- Purpose: make all the air of one fan pass between the fins of a power converter.
- Datum: the tower's axis at the frame's tube height; x toward the fins, z up.
- Converter: fin tips at x 29, top at z 329. Eleven slots, 7 mm wide and 22 mm deep, span 107 mm in y; they begin at z 135 and are open at the top.
- Fan: 80 × 80 × 25 mm, hung under a shelf whose underside is at z 362, centred at x 32, y 0. It draws upward. Its lead leaves toward +y at x 52.
- Shelf: 3.4 mm holes at x −5.5 and 69.5, y ±51, reached from above.
- Side plates stand at y ±68. Power terminals and a socket occupy the finned side below z 126.
- The duct comes off together with the shelf.
- Warm air from the fins; 12 a year.

Left open, the slots would let air in near the fan and the lower fins would get little. The duct therefore covers the fin tips from z 160 upward, and nearly all the air enters between z 135 and 160.

Its lower part is a flat wall, 1.5 mm thick and 115 mm wide, which overlaps the 107 mm of slots. It stands 0.3 mm off the fins, close enough to seal and loose enough to lift away with the shelf. A rib down each edge, up to 6 mm deep, stiffens it.

At z 285 the wall leans out and opens into a box round the fan, 88 by 115 mm, that meets the shelf. The box needs no floor over the converter, whose top closes it.

Four corner bosses beside the fan take M3 inserts under the shelf's holes. A slot 6 mm wide lets the fan's lead out. Such a thin bent shell, twelve times a year, is printed in nylon powder.

The model, in build123d:

```python
"""Fan duct. Closes the converter's fins and joins them to the shelf, so that all of the fan's air passes between them."""

from build123d import *

INSERT_HOLE = 4
INSERT_DEEP = 6
RACK_Y = 68
RACK_TOP = 362
CONVERTER, CONVERTER_Z = (58, 2 * RACK_Y, 254), 75
FAN_X = 32
FAN_LEAD_X = 52
DUCT_L, DUCT_W, DUCT_WALL, DUCT_GAP, DUCT_KNEE, DUCT_MOUTH, DUCT_RIB, DUCT_BOSS, DUCT_NOTCH = 88, 115, 1.5, 0.3, 285, 160, 8, 13, (6, 16)
DOWN = (Align.CENTER, Align.CENTER, Align.MAX)
SIDES = (1, -1)
DUCT_SCREWS = [(FAN_X + a * (DUCT_L - DUCT_BOSS) / 2, b * (DUCT_W - DUCT_BOSS) / 2) for a in SIDES for b in SIDES]

back, top = CONVERTER[0] / 2 + DUCT_GAP, CONVERTER_Z + CONVERTER[2] + DUCT_GAP

def section(inset, *foot):
    near, far = FAN_X - DUCT_L / 2 + inset, FAN_X + DUCT_L / 2 - inset
    Polygon(*foot, (back + DUCT_WALL - inset, DUCT_KNEE + inset), (far, top + inset), (far, RACK_TOP), (near, RACK_TOP), (near, top), (back, top), align=None)

with BuildPart() as duct:
    with BuildSketch(Plane.XZ):
        section(0, (back, DUCT_MOUTH), (back + DUCT_WALL, DUCT_MOUTH))
    extrude(amount=DUCT_W / 2, both=True)
    with BuildSketch(*[Plane.XZ.offset(s * (DUCT_W - DUCT_WALL) / 2) for s in SIDES]):  # a rib down each edge
        Polygon((back, DUCT_MOUTH), (back + DUCT_WALL, DUCT_MOUTH), (back + DUCT_WALL + DUCT_RIB, top), (back, top), align=None)
    extrude(amount=DUCT_WALL / 2, both=True)
    with BuildSketch(Plane.XZ):
        section(DUCT_WALL)
    extrude(amount=DUCT_W / 2 - DUCT_WALL, both=True, mode=Mode.SUBTRACT)
    with Locations(*[(x, y, RACK_TOP) for x, y in DUCT_SCREWS]):
        Box(DUCT_BOSS, DUCT_BOSS, INSERT_DEEP + 2, align=DOWN)
        Cylinder(INSERT_HOLE / 2, INSERT_DEEP, align=DOWN, mode=Mode.SUBTRACT)
    with Locations((FAN_LEAD_X, DUCT_W / 2, RACK_TOP)):  # for the fan's lead
        Box(DUCT_NOTCH[0], 4 * DUCT_WALL, DUCT_NOTCH[1], align=DOWN, mode=Mode.SUBTRACT)

result = duct.part
```
